Forms the outlet of a rescue buoy's water jet and steadies the shaft's tail. Datum: the exit plane, x forward along the shaft.

- Flow: 14 litres/s at 0.4 bar, swirling, from a 91.5 mm duct. It should leave straight, at about 7.5 m/s.
- It seats on a housing flange at x = 22, 117.6 mm outside, with a bore that centres 96.3 mm. The duct's foot is at x = 23.6. Four 2.9 mm screws on a 104 circle go in from aft.
- The shaft's tail, 5.85 mm in diameter, ends at x = 4. It runs in a bought bush, 6 x 8 x 6 with a 12 x 1 flange, whose flange seats at x = 10. Water must flush it.
- A turning lock nut, 15 mm over corners, reaches aft to x = 14. The impeller's hub ahead of it is 22 mm.
- No opening over 5.5 mm at the exit.
- The buoy rests on this piece ashore, in sand and salt. 1,600 a year.

Speed sets the outlet. At 60 mm diameter, less hub, vanes and guards, about 1,820 mm² stays clear, and 14 litres/s leaves at 7.7 m/s.

Five vanes, 21 mm long, take out the swirl and hold a 22 mm hub. They thin from 2.4 mm aft to 1.2 mm forward, so the core draws out to the front. Two guard rings, 1.6 mm thick, divide the outlet into gaps of at most 5.3 mm at the exit face.

The hub is hollow to clear the turning nut. The bush presses into a 7.9 mm seat, and a 5 mm hole in the hub's floor lets the jet's pressure flush it.

The screws sit in a channel round the outlet, inside the outer ring, so their heads don't touch the ground. Glass-filled nylon is stiff enough to hold the bush central, and injection moulding makes vanes, hub and guards in one shot.

The model, in FreeCAD:

```python
"""Nozzle. The black ring: a converging outlet with straightening vanes, whose hub holds the tail bush; its screws sit in the channel round the outlet.
It is drawn along z, which is the brief's x: z = 0 is the exit plane, and z runs forward."""

import math
import FreeCAD as App
import Part
from FreeCAD import Vector

LEG_D = 146
SEAM_X = 235  # where housing and leg meet
DRAFT = math.tan(math.radians(0.6))
RING_L = 22  # the black ring
RING_SEAM_AT, RING_SEAM_W, RING_SEAM_H = 135, 1, 0.2
HOUSING_LINE = [(58.8, RING_L), (61.2, 72), (70, 203), (72.8, 219), (LEG_D / 2, SEAM_X)]  # radius, x
TAIL_FLANGE_T = 3
TAIL_PCD, TAIL_SCREWS = 104, 4
RING_TAIL_D = 115.4
DUCT_D, DUCT_WALL = 91.5, 2.4
ROOT_R, HEAD_SEAT_D = DUCT_WALL / 2, 5.8  # in the nozzle's inside corners, which leave a flat seat under each screw
OUTLET_D = 60  # the jet leaves at 7.5 m/s, half as fast again as the buoy runs
VANES, VANE_L, VANE_HUB_D = 5, 21, 22
TAIL_BUSH, TAIL_BUSH_FLANGE = (6, 8, 6), (12, 1)  # runs in water, and keeps the impeller centred in its duct when the tail is knocked: bore, outside, length
TAIL_BUSH_X = 10
TAIL_BUSH_GRIP = 0.1
FLUSH_D = 5
GUARD_RINGS, GUARD_T, GUARD_L = 2, 1.6, 7  # gaps under 5.5 keep a child's finger out of the outlet, to IEC 61032
BREAK = 0.5  # lead-in chamfers
CLEAR = {3: 3.4, 4: 4.5}  # ISO 273 medium
ORIGIN, AXIS = Vector(0, 0, 0), Vector(0, 0, 1)


def half_section(*points, rounded=(), radius=0):
    """The face of half a round piece, from radii and heights; the corners listed as rounded get that radius."""
    places = [Vector(r, 0, z) for r, z in points]
    corners = []
    for i, p in enumerate(places):
        if points[i] in rounded:
            u = (places[i - 1] - p).normalize()
            v = (places[(i + 1) % len(places)] - p).normalize()
            half = u.getAngle(v) / 2
            inward = (u + v).normalize()
            reach = radius / math.tan(half)
            corners.append((p + u * reach, p + inward * (radius / math.sin(half) - radius), p + v * reach))
        else:
            corners.append((p,))
    edges = []
    for i, corner in enumerate(corners):
        if len(corner) == 3:
            edges.append(Part.Arc(*corner).toShape())
        edges.append(Part.LineSegment(corner[-1], corners[(i + 1) % len(corners)][0]).toShape())
    return Part.Face(Part.Wire(edges))


def rectangle(x1, x2, width, z):
    """A level rectangle from x1 to x2, centred on the x axis."""
    y = width / 2
    return Part.makePolygon([Vector(x1, -y, z), Vector(x2, -y, z), Vector(x2, y, z), Vector(x1, y, z), Vector(x1, -y, z)])


bore, outlet, pilot, hub = DUCT_D / 2, OUTLET_D / 2, DUCT_D / 2 + DUCT_WALL, VANE_HUB_D / 2
floor, tip, tail = RING_L - DUCT_WALL, RING_L + TAIL_FLANGE_T / 2 - 0.1, RING_TAIL_D / 2
sections = []
for z, thick in ((0, DUCT_WALL), (VANE_L, DUCT_WALL / 2)):
    reach = outlet + (bore - outlet) * z / tip + 1
    sections.append(rectangle(hub - 1, reach, thick, z))
vane = Part.makeLoft(sections, True)
seam = Part.makeLoft([rectangle(r - RING_SEAM_H, r + RING_SEAM_H, RING_SEAM_W + 2 * z * DRAFT, z)
                      for r, z in ((tail, BREAK), (HOUSING_LINE[0][0], floor))], True)
boss, seat = TAIL_BUSH_FLANGE[0] / 2, (TAIL_BUSH[1] - TAIL_BUSH_GRIP) / 2
channel, well = [(outlet + (bore - outlet) * floor / tip + DUCT_WALL, floor), (tail - 2.3, floor)], [(hub - 2.3, DUCT_WALL), (boss + 0.1, DUCT_WALL)]

ring = half_section((outlet, 0), (outlet + DUCT_WALL, 0), *channel, (tail - 2, 0), (tail - BREAK, 0), (tail, BREAK), (HOUSING_LINE[0][0], floor), HOUSING_LINE[0], (pilot, RING_L), (pilot, tip - BREAK), (pilot - BREAK, tip), (bore, tip),
                    rounded=channel, radius=ROOT_R).revolve(ORIGIN, AXIS, 360)
ring = ring.rotated(ORIGIN, AXIS, RING_SEAM_AT)  # the round faces start and end under a raised seam
core = half_section((FLUSH_D / 2, 0), (hub + 0.4, 0), (hub, tip), (hub - 2, tip), *well, (boss, TAIL_BUSH_X), (seat + 0.3, TAIL_BUSH_X), (seat, TAIL_BUSH_X - BREAK), (seat, DUCT_WALL), (FLUSH_D / 2, DUCT_WALL),
                    rounded=well, radius=ROOT_R).revolve(ORIGIN, AXIS, 360)
vanes = [vane.rotated(ORIGIN, AXIS, 90 + 360 / VANES * k) for k in range(VANES)]
nozzle = ring.multiFuse([core] + vanes).removeSplitter()
roots = [e for e in nozzle.Edges
         if len(e.Vertexes) == 2 and abs(abs(e.Vertexes[1].Z - e.Vertexes[0].Z) - VANE_L) < 0.01]
nozzle = nozzle.makeFillet(ROOT_R, roots)

extras = [seam.rotated(ORIGIN, AXIS, RING_SEAM_AT + 180 * k) for k in range(2)]
for k in range(1, GUARD_RINGS + 1):
    r = hub - GUARD_T / 2 + (outlet - hub + GUARD_T) * k / (GUARD_RINGS + 1)
    guard = half_section((r - GUARD_T / 2, 0), (r + GUARD_T / 2, 0), (r + GUARD_T / 3, GUARD_L), (r - GUARD_T / 3, GUARD_L)).revolve(ORIGIN, AXIS, 360)
    extras.append(guard.rotated(ORIGIN, AXIS, 90))  # its round faces start and end inside a vane
nozzle = nozzle.multiFuse(extras).removeSplitter()

for k in range(TAIL_SCREWS):
    angle = 45 + 360 / TAIL_SCREWS * k
    hole = Part.makeCylinder(CLEAR[3] / 2, RING_L + 2, Vector(-TAIL_PCD / 2, 0, -1))
    head = Part.makeCylinder(HEAD_SEAT_D / 2, ROOT_R, Vector(-TAIL_PCD / 2, 0, floor - ROOT_R))
    nozzle = nozzle.cut(hole.rotated(ORIGIN, AXIS, angle)).cut(head.rotated(ORIGIN, AXIS, angle))

result = nozzle.removeSplitter()
Part.show(result)
```
